Please design the axle between a gearmotor and a mower's drive wheel. All distances run outward from the gearmotor's face.

The motor shaft is 8 mm thick with a flat, 7 mm across it, and ends at 20 mm. It may carry 98 N sideways and should get no axial force. A double-row angular contact bearing, 3203, with a 17 mm bore sits from 17.5 to 35 mm, and a 17 mm seal lip runs between 38.5 and 45.5 mm.

The wheel has a bore of 17.2 mm at its narrowest, seats at 67 mm and is held there by an M6 bolt and washer through a 10.3 mm hole in a wall 4 mm thick. It has a pocket for a 5 mm cross pin at 51 mm.

Torque is 4.7 N m, 9 at peak. A kerb puts 300 N on the tyre at 54 mm. Grass and water reach everything outside the seal. 6,000 a year.

The bearing takes the wheel's load, and the motor shaft only turns the axle. A broached D-bore, 8.04 mm and 12 mm deep, slips over the shaft. Nothing clamps it, so no axial force gets through.

The axle is turned from 303 stainless. A 21 mm collar stops the bearing on the inside and a circlip holds it outside. At the circlip's groove the kerb load gives 300 × 19 / 417 mm³ = 14 MPa. The 17 mm journal is ground where bearing and seal sit, since a lip soon wears on a turned surface. The seal goes on from the wheel's end, where the 0.5 mm chamfer and the edge of the pin's hole can cut its lip, so it is slid on over a thin tapered sleeve that covers both and ends at 47 mm, 1.5 mm past the hole. The seal is pressed home with the sleeve still in place, the sleeve is then drawn off, and only after that is the pin pressed in.

A 5 mm cross hole takes the pin that drives the wheel, so the bolt only holds it on. The end has a 10 mm spigot and an M6 thread.

The flat is the tight spot: 3 × 4,700 / (2.6² × 11.5) = 181 MPa at its edge at 4.7 N m, and 347 at peak. It may bed in there, and a stall test must show how far.

The part in build123d (millimetres):

```python
"""Wheel axle. z runs outward from its inner end, which lies 8.5 mm from the gearmotor's face."""

import math
from build123d import *

CUT = Mode.SUBTRACT
RIB_DRAFT = 0.6
WHEEL_BEARING_Z = 17.5
WHEEL_BEARING_W = 17.5
AXLE_START = 8.5
AXLE_END = 67
AXLE_PIN = 51
AXLE_BORE, AXLE_FLAT, AXLE_BORE_DEPTH, AXLE_PILOT = 8.04, 3.02, 12, (7, -0.5, 15, 9.5)  # D-bore on the motor's shaft; its pilot's size, offset, depth and countersink
WHEEL_AXLE = [(21, WHEEL_BEARING_Z - AXLE_START), (17, AXLE_END - AXLE_START), (10, AXLE_END - AXLE_START + 3.9)]
AXLE_THREAD = 12
BEARING_END = WHEEL_BEARING_Z + WHEEL_BEARING_W
BEARING_CLIP = (16.2, BEARING_END - AXLE_START, BEARING_END - AXLE_START + 1.1)
EDGE = 0.5


def hand_of(points):
    """1 if the outline runs counter-clockwise, else -1."""
    return 1 if sum(a[0] * b[1] - a[1] * b[0] for a, b in zip(points, points[1:] + points[:1])) > 0 else -1


def outline(points, plane=Plane.XZ):
    """A closed sketch through (u, v) or (u, v, corner radius)."""
    with BuildSketch(plane) as sketch:
        Polygon(*[p[:2] for p in points[::hand_of(points)]], align=None)
        for u, v, radius in (p for p in points if len(p) > 2 and p[2]):
            fillet(sketch.vertices().sort_by_distance((u, v, 0))[0], radius)
    return sketch.sketch


def oblong(u0, u1, v0, v1, radius=0):
    return [(u0, v0, radius), (u1, v0, radius), (u1, v1, radius), (u0, v1, radius)]


def lean(height, angle):
    return height * math.tan(math.radians(angle))


def posts(spots, root, tip, diameter, angle=RIB_DRAFT, plane=Plane.XY, mode=Mode.ADD):
    """Round bosses (or holes) from root to tip, with their diameter at the tip."""
    height, way = abs(tip - root), 0 if tip > root else 180
    with Locations(*[plane.location * Location((u, v, root), (way, 0, 0)) for u, v in spots]):
        if angle:
            return Cone(diameter / 2 + lean(height, angle), diameter / 2, height, align=(Align.CENTER, Align.CENTER, Align.MIN), mode=mode)
        return Cylinder(diameter / 2, height, align=(Align.CENTER, Align.CENTER, Align.MIN), mode=mode)


def holes(spots, start, end, diameter, angle=0, plane=Plane.XY):
    return posts(spots, start, end, diameter, angle, plane, CUT)


def spun(points, mode=Mode.ADD, x=0):
    """The (radius, z) outline revolved about the upright axis at x."""
    return revolve(outline(points, Plane.XZ.shift_origin((x, 0, 0))), Axis((x, 0, 0), (0, 0, 1)), mode=mode)


def groove(inner, outer, z0, z1, x=0):
    return spun(oblong(inner / 2, outer / 2, z0, z1), CUT, x)


def shaft_profile(steps):
    """(radius, z) along a stepped shaft, with a chamfer on each outer corner."""
    points, start, sizes = [], 0, [0, *(d for d, _ in steps), 0]
    for k, (d, end) in enumerate(steps):
        points += [(d / 2 - EDGE, start), (d / 2, start + EDGE)] if sizes[k] < d else [(d / 2, start)]
        points += [(d / 2, end - EDGE), (d / 2 - EDGE, end)] if sizes[k + 2] < d else [(d / 2, end)]
        start = end
    return points


def shaft(steps):
    return spun([(0, 0), *shaft_profile(steps), (0, steps[-1][1])])


def necked(diameter, z0, z1):
    """A groove round a shaft."""
    return groove(diameter, diameter + 8, z0, z1)


def drilled(diameter, start, end, angle=118, x=0):
    """A blind hole along the axis that ends in the drill's point."""
    tip = end + math.copysign(lean(diameter / 2, 90 - angle / 2), end - start)
    return spun([(0, start), (diameter / 2, start), (diameter / 2, end), (0, tip)], CUT, x)


def tapped(size, pitch, start, end):
    """A blind thread along the axis, with the tap drill three pitches deeper."""
    holes(AXIS, start, end, size)
    drilled(round(size - pitch, 1), start, end + math.copysign(3 * pitch, end - start))


def flatted(diameter, flat, z0, z1, x=0, mode=Mode.ADD):
    """A round with one flat, which lies so far from the axis toward +x."""
    with BuildSketch(Plane.XY.offset(z0).shift_origin((x, 0, z0))) as section:
        Circle(diameter / 2)
        split(bisect_by=Plane.YZ.offset(flat), keep=Keep.BOTTOM)
    return extrude(section.sketch, z1 - z0, mode=mode)


AXIS = [(0, 0)]

with BuildPart() as axle:
    shaft(WHEEL_AXLE)
    necked(*BEARING_CLIP)
    flatted(AXLE_BORE, AXLE_FLAT, 0, AXLE_BORE_DEPTH, mode=CUT)
    size, offset, depth, mouth = AXLE_PILOT
    drilled(size, 0, depth, x=offset)
    holes([(offset, 0)], 0, (mouth - size) / 2, size, 45)
    tapped(6, 1, WHEEL_AXLE[-1][1], WHEEL_AXLE[-1][1] - AXLE_THREAD)
    holes([(0, AXLE_PIN - AXLE_START)], -12, 12, 5, plane=Plane.YZ)  # the seal passes it on a sleeve, before the pin goes in

result = axle.part
```
